The sliding tool shaft of a robot, 20 mm in diameter, needs a stop near each end, and one design is to serve both places: flush with the shaft's upper end, and 36 mm above its lower end. Each stop meets a rubber ring 36 mm outside and 22 mm inside with up to 450 N, must pass a 45 mm opening in the covers, and has to come off again for service without marking the shaft. At the upper place a snap ring of 2 mm wire, centred 2.5 mm below the shaft's end and 22 mm across, is there to back the stop against a falling load and must not be able to spring out; 3,000 stops are needed a year.

A set screw would mark the shaft, so the stop is a split clamp collar, turned from free-cutting steel and nickel plated. One M4 screw closes a 1.5 mm slit. At 4 N m it pulls with about 5,000 N; counting only that force on each half, friction of 0.15 holds 1,500 N against the 450.

The outside is 42 mm, which covers the rubber ring and leaves 1.5 mm all round in the 45 mm opening. The collar is 10 mm high, and the screw lies at mid-height, 14.5 mm from the axis, with its head sunk in a 7.5 mm counterbore.

The 20 mm bore ends in a ledge 3.5 mm below the top, right under the snap ring. Above it a 22.2 mm recess surrounds the ring with 0.1 mm to spare, so the ring can't open. At the lower place the recess stays empty. There is a flat on one side, 18 mm from the axis.

The part in build123d (millimetres):

```python
"""Stop collar."""

from build123d import *

CENTRE = [(0, 0)]
EDGE = 0.4  # chamfer of turned edges
CLEAR = {3: 3.4, 4: 4.5, 5: 5.5, 8: 9}
QUILL_D = 20
COLLAR_D = 42
COLLAR_HEIGHT = 10
COLLAR_SLIT = 1.5
COLLAR_FLAT = 18
COLLAR_SCREW_AT, COLLAR_SEAT, COLLAR_SINK = 14.5, 5, 7.5
RING_WIRE, RING_FROM_END = 2, 2.5  # snap ring DIN 7993 on the ledge inside the upper collar, shut in by its recess
COLLAR_LEDGE = COLLAR_HEIGHT - RING_FROM_END - RING_WIRE / 2
COLLAR_OUTSIDE, COLLAR_INSIDE = [(COLLAR_D, 0, COLLAR_HEIGHT)], [(QUILL_D, 0, COLLAR_LEDGE), (QUILL_D + RING_WIRE + 0.2, COLLAR_LEDGE, COLLAR_HEIGHT)]
UP = (Align.CENTER, Align.CENTER, Align.MIN)


def block(length, width, z0, z1, at=CENTRE, mode=Mode.ADD):
    with Locations(*[(x, y, z0) for x, y in at]):
        Box(length, width, z1 - z0, align=UP, mode=mode)


def polygon(points, radius=0):
    with BuildSketch() as outline:
        with BuildLine():
            Polyline(*points, close=True)
        make_face()
        if radius:
            fillet(outline.vertices(), radius)
    return outline.sketch


def contour(steps, way=1):
    """(radius, z) along turned steps (diameter, from, to), their edges chamfered; way is 1 outside and -1 in a bore."""
    points = []
    for k, (d, z0, z1) in enumerate(steps):
        for z, j, inward in ((z0, k - 1, 1), (z1, k + 1, -1)):
            rise = way * (d - steps[j][0]) / 2 if 0 <= j < len(steps) else d
            edge = min(EDGE, (z1 - z0) / 5, rise / 5)
            corner = [(d / 2 - way * edge, z), (d / 2, z + inward * edge)] if rise > 0 else [(d / 2, z)]
            points += corner[::inward]
    return points


def spin(points, mode=Mode.ADD):
    """Revolves (radius, z) points about z."""
    revolve(Plane.XZ * polygon(points), Axis.Z, mode=mode)


def turned(outside, inside=()):
    bore = contour(inside, -1) if inside else [(0, outside[0][1]), (0, outside[-1][2])]
    spin(contour(outside) + bore[::-1])


level, out = COLLAR_HEIGHT / 2, COLLAR_D / 2
with BuildPart() as collar:
    turned(COLLAR_OUTSIDE, COLLAR_INSIDE)
    block(out, COLLAR_SLIT, 0, COLLAR_HEIGHT, [(out / 2, 0)], Mode.SUBTRACT)
    block(COLLAR_D, out, 0, COLLAR_HEIGHT, [(0, COLLAR_FLAT + out / 2)], Mode.SUBTRACT)
    for d, start, turn in ((4, 0, 90), (CLEAR[4], 0, -90), (COLLAR_SINK, COLLAR_SEAT, -90)):
        with Locations(Pos(COLLAR_SCREW_AT, start, level) * Rot(turn, 0, 0)):
            Cylinder(d / 2, out, align=UP, mode=Mode.SUBTRACT)

result = collar.part
```
